- Two of these carry the front of a microplate carrier, which runs 198 mm to and fro along a stainless strip.
- Each sits under a foot of the carrier, in a 4.00 mm reamed hole, 5.5 mm deep. The foot's flat face reaches 5 mm behind the hole's axis and at least 6 mm to either side.
- The strip's surface lies 1.5 mm below that face. The strip is 10 mm wide, and its front edge is 4 mm in front of the hole's axis.
- It runs dry. Salt buffer and 70% ethanol reach it.
- Worst load: a hand leaning straight down on the carrier with 100 N, all on one pad.
- 1,000 a year.

A dry slide on stainless steel, wetted now and then by buffer and alcohol, suits acetal. It needs no grease and does not rust.

The head is 8 mm across because the strip's front edge is only 4 mm from the axis; a wider one would hang over it. Its 1.5 mm thickness fills the gap between foot and strip. Inside the 0.3 mm chamfer the running face is 7.4 mm across, or 43 mm2, so a 100 N lean presses with 2.3 MPa.

A 4.08 mm spigot is pressed into the 4.00 mm hole. No screw head or glue then lies near the running face, and a worn pad can be pulled out. The spigot is 5 mm long in a 5.5 mm hole, so the head seats on the foot before the spigot reaches the bottom. Its end tapers to 3.4 mm to start the press.

Every surface is round about one axis, so the pad is turned from bar in one clamping.

The part in FreeCAD (millimetres):

```python
"""Glide pad."""

import FreeCAD as App
import Part
from FreeCAD import Vector

DECK = 76
STRIP = 0.5
CARRIER = Vector(-93, 61, 101)
FOOT_Z = -23


def turned(*profile):
    """Revolves a (radius, z) outline about z."""
    points = [Vector(r, 0, z) for r, z in profile]
    half = Part.Face(Part.makePolygon(points + points[:1]))
    return half.revolve(Vector(0, 0, 0), Vector(0, 0, 1), 360)


PAD_H = CARRIER.z + FOOT_Z - DECK - STRIP
PAD_OUTLINE = [(0, -PAD_H), (3.7, -PAD_H), (4, 0.3 - PAD_H), (4, 0), (2.04, 0), (2.04, 4.5), (1.7, 5), (0, 5)]

pad = turned(*PAD_OUTLINE)

result = pad
Part.show(result)
```
